A toy truck's cab parts down the middle when it becomes a robot, so its gold bumper comes in halves. This is the left half, glued on for good. Positions: x rearward, z above the floor, d from the middle plane.

- Cab front: x = 2.0 at the middle, 2.5 at the side; wall 1.8 mm thick.
- Cab side: d = 39.5, joined to the front by a 9 mm radius.
- Two holes of 2.7 mm in the front, at (d 8, z 22.3) and (d 23, z 24).
- The grille stands proud above z 25.5, out to d 13; its edge reaches d 14 at z 29.5.
- The wheel arch opens at x = 15.5, and its lip begins at z 29.8.
- Stay at least 0.15 mm from the middle plane.
- It meets the floor first in many 850 mm drops.
- 50,000 a year.

The bumper wraps the cab's corner, so glue holds it on two faces and a knock from the front or the side presses it home. It ends at x = 15, 0.5 mm short of the wheel arch.

It is a 1.6 mm ABS skin, moulded in gold and drawn forward out of the mould. The side return opens slightly toward the rear, which gives it draft in that direction.

Two 2.5 mm pegs enter the cab's 2.7 mm holes. They place the piece while the glue sets and leave 0.1 mm all round for it. Their tips are bevelled to find the holes.

The upper edge stays just under z 25 beneath the grille, then climbs past 29 beside it. A round knob on the front, 7 mm across, has a 0.7 mm rounded edge for small hands.

The model, in OpenSCAD:

```openscad
// Bumper left.

$fn = 96;

THIN = 1.6;  // limbs, leg walls, pods, side panels and trim
DRAFT = 1.0;
LEAD_IN = 0.3;
CAB_D = 39.5;
CAB_EDGE_R = 9;
BUMPER_TOP = 29.5;
BUMPER = [[0, 19.5], [17.5, 19.5], [18.5, 17], [24.5, 17], [25.5, 18.5], [33, 18], [38, 16.3], [45, 16.3], [45, BUMPER_TOP], [17, BUMPER_TOP], [13, 25], [0, 25]];
BUMPER_PLAN = [[1.95, -5], [2.45, CAB_D + 0.05], [20, CAB_D + 0.3], [20, -5]];  // its inner face
BUMPER_END = 15;
BUMPER_KNOB = [29, 23.5];
BUMPER_KNOB_D = 7;
BUMPER_KNOB_X = -0.5;
BUMPER_KNOB_R = 0.7;
BUMPER_KNOB_DRAFT = 10;
BUMPER_PEGS = [[8, 22.3], [23, 24]];
PEG_D = 2.5;

// Unit normal to the left of the edge from a to b.
function left(a, b) = [a.y - b.y, b.x - a.x] / norm(b - a);

// Positive for a counterclockwise outline.
function turning(points, k = 0) =
    k == len(points) ? 0
    : cross(points[k], points[(k + 1) % len(points)]) + turning(points, k + 1);

// The outline drawn in by one distance.
function inset(points, by) =
    let (n = len(points), hand = sign(turning(points)))
    [for (k = [0 : n - 1])
        let (
            n0 = hand * left(points[(k + n - 1) % n], points[k]),
            n1 = hand * left(points[k], points[(k + 1) % n])
        )
        points[k] + by * (n0 + n1) / (1 + n0 * n1)];

// Places children at (d, z), with their z axis along x.
module front(centre, x) {
    translate([x, -centre[0], centre[1]]) rotate([0, 90, 0]) children();
}

// A (d, z) outline extruded along x from start to end, and drawn in by its draft on the way.
module block(points, start, end, taper = DRAFT) {
    n = len(points);
    drawn = inset(points, abs(end - start) * tan(taper));
    polyhedron(
        points = concat(
            [for (p = points) [start, -p.x, p.y]],
            [for (p = drawn) [end, -p.x, p.y]]
        ),
        faces = concat(
            [[for (i = [0 : n - 1]) i]],
            [[for (i = [n - 1 : -1 : 0]) n + i]],
            [for (i = [0 : n - 1]) [(i + 1) % n, i, n + i]],
            [for (i = [0 : n - 1]) [(i + 1) % n, n + i, n + (i + 1) % n]]
        )
    );
}

// The inner face in plan, with its front corner rounded.
module bumper_plan() {
    hull() {
        translate(inset(BUMPER_PLAN, CAB_EDGE_R)[1]) circle(CAB_EDGE_R, $fn = 240);
        polygon([BUMPER_PLAN[0], BUMPER_PLAN[2], BUMPER_PLAN[3]]);
    }
}

module plan_prism(bottom, top) {
    mirror([0, 1, 0]) translate([0, 0, bottom]) linear_extrude(top - bottom) children();
}

// A drafted round with a filleted rim at its tip.
module knob(length) {
    r = BUMPER_KNOB_D / 2;
    slope = BUMPER_KNOB_DRAFT;
    fillet_x = r + BUMPER_KNOB_R * (tan(slope) - 1 / cos(slope));
    rotate_extrude()
        polygon(concat(
            [[0, 0]],
            [for (a = [-90 : 5 : -slope])
                [fillet_x, BUMPER_KNOB_R] + BUMPER_KNOB_R * [cos(a), sin(a)]],
            [[r + length * tan(slope), length], [0, length]]
        ));
}

// A boss with a lead-in at its tip.
module peg(diameter, length) {
    hull() {
        cylinder(d = diameter, h = length - LEAD_IN);
        cylinder(d = diameter - 2 * LEAD_IN, h = length);
    }
}

module bumper_skin() {
    intersection() {
        union() {
            plan_prism(10, 35) offset(delta = THIN) bumper_plan();
            front(BUMPER_KNOB, BUMPER_KNOB_X) knob(2 - BUMPER_KNOB_X);
        }
        block(BUMPER, BUMPER_END, -3);
    }
}

module bumper_left() {
    difference() {
        bumper_skin();
        plan_prism(10, 35) bumper_plan();
    }
    for (p = BUMPER_PEGS) front(p, 1.5) peg(PEG_D, 4.2 - 1.5);
}

bumper_left();
```
